A lever lifts the needle platform of a probe station by turning a shaft through 45 degrees. A brake on this shaft holds the platform at any height. Wanted is the brake's turning member, 120 a year.

- It sits on a shaft of 11.97 mm and turns with it. A spring pin, 4 mm thick and 20 mm long, goes centrally through the shaft.
- Datum: the face of the fixed post. The pin's axis is 6.8 mm in front of it.
- A cork washer lies on each side, 12.5 mm inside and 36 mm outside, squeezed to 1.8 mm. The first lies on the post, the second under a pressure plate.
- The member may reach from 1.8 to 15.2 mm in front of the post.
- Three M5 screws pass it on a radius of 23 mm.
- The corks are clamped with 438 N and brake with 4 N m.
- The corks must not wear off any coating. Indoor air, 18 to 28 °C.

A plain disc between the two corks gives the brake two rubbing faces. It is turned from stainless steel 303 and left bare, so there is no coating for the cork to wear off.

Its diameter is 36 mm, the same as the corks, so their whole face works: 438 N on 895 mm² is 0.49 MPa. The rim stays 2.5 mm clear of the three screws.

The disc is 10 mm thick and the pin hole lies in the middle. This puts the near face 1.8 mm from the post, where the squeezed cork ends, and leaves 3 mm of metal on each side of the 4 mm hole.

The bore is reamed to 12 mm for a close fit on the shaft. The cross hole runs from rim to rim, so the pin can be driven in from outside. Its ends then lie 8 mm below the rim. At the shaft's surface the pin passes on 4 / 0.012 = 333 N a side, which presses on 4 x 4 mm of the disc with 21 MPa.

The model, in build123d:

```python
"""Friction disc. Origin: the disc's centre, on the pin's axis, 6.8 mm in front of the post's face. y runs along the shaft toward the post, z along the pin."""

from collections import namedtuple
from build123d import *

RIGHT = (1, 0, 0)
BACK = (0, 1, 0)
UP = (0, 0, 1)


class Span(namedtuple("Span", "lo hi")):
    mid = property(lambda self: (self.lo + self.hi) / 2)
    size = property(lambda self: self.hi - self.lo)


Room = namedtuple("Room", "x y z")


def room(x0, x1, y0, y1, z0, z1):
    """An upright box by its faces."""
    return Room(*(Span(*sorted(pair)) for pair in ((x0, x1), (y0, y1), (z0, z1))))


def facing(at, way, x_way=None):
    """A frame at a point, its z axis along way."""
    return Plane(origin=at, z_dir=way, x_dir=x_way or (BACK if abs(Vector(way).X) > 0.99 else RIGHT if abs(Vector(way).X) < 1e-6 else UP)).location


grid = 25.4
# Post, crank and shaft are measured from the axis of a post's push rod, on the table top, not from the disc's centre.
post_foot = room(-33, 33, -107, 34, 0, 18)
post = room(-29, 29, -93, 20, post_foot.z.hi, 166)
post_pitch = 20 * grid
cam_pocket = room(-25, 19, -77, 11.5, post.z.lo, 83)
shaft_d = 12
shaft_bush = (18, 8)
cross_pin = (4, 20)
friction_d = 36
friction_disc_t = 10
crank_r = 38
crank_y = Span(20.3, 30.3)
shaft_y = Span(cam_pocket.y.lo - shaft_bush[1], post_pitch + crank_y.hi)


def boss(d, z0, z1, *frames, mode=Mode.ADD):
    """A cylinder along the z axis of each frame."""
    with Locations(*[at * Pos(0, 0, (z0 + z1) / 2) for at in frames or [Location()]]):
        Cylinder(d / 2, abs(z1 - z0), mode=mode)


def bore(d, z0, z1, *frames):
    boss(d, z0, z1, *frames, mode=Mode.SUBTRACT)


def pinned(*ys):
    """The seat on the lift shaft, and its cross pins."""
    bore(shaft_d, *shaft_y, facing((0, 0, 0), BACK))
    bore(cross_pin[0], -crank_r, crank_r, *[Pos(0, y) for y in ys])


with BuildPart() as disc:
    boss(friction_d, -friction_disc_t / 2, friction_disc_t / 2, facing((0, 0, 0), BACK))
    pinned(0)

result = disc.part
```
